Each end of a robot's two levelling rods swings on a 30 x 62 x 23.8 mm sealed ball bearing, held on a 30 mm pin against a flat boss. A spacer on the pin must keep the bearing's inner ring 8 mm from the boss. An M12 screw clamps pin, ring and spacer with about 40 kN. The rod's eye begins 3 mm from the boss and has a 54 mm bore round the spacer; the inner ring is 40 mm across its face, and the seal and outer ring beyond it turn with the rod. 6,000 are needed a year, for dusty indoor work.

This is a plain turned ring of C45, 8 mm long, with a 30.2 mm bore that slips over the pin.

Its two ends have different jobs. On the boss it is 50 mm across, to spread the clamping force on the casting and still clear the eye's bore by 2 mm all round. The last 1.5 mm toward the bearing is only 39 mm across, so it touches the inner ring alone and stays off the seal.

After chamfers, that small end bears on about 300 mm². The 40 kN of the screw then press with about 130 MPa, which C45 carries without hardening. At 6,000 a year it comes off a bar lathe complete, and is blackened against rust.

CAD program (CadQuery, mm):

```python
"""Link spacer."""

import cadquery as cq

LEAD_IN = 0.8  # chamfer at every seat and spigot
LINK_BEARING = (30, 62, 23.8)
LINK_SPACER = 8

result = (
    cq.Workplane("XY")
    .circle(50 / 2)
    .extrude(LINK_SPACER - 1.5)
    .edges("%CIRCLE")
    .chamfer(LEAD_IN)
    .faces(">Z")
    .workplane()
    .circle(39 / 2)
    .extrude(1.5)
    .faces(">Z")
    .edges()
    .chamfer(LEAD_IN)
    .faces(">Z")
    .workplane()
    .hole(LINK_BEARING[0] + 0.2)
    .edges(cq.selectors.RadiusNthSelector(0))
    .chamfer(LEAD_IN)
)
```
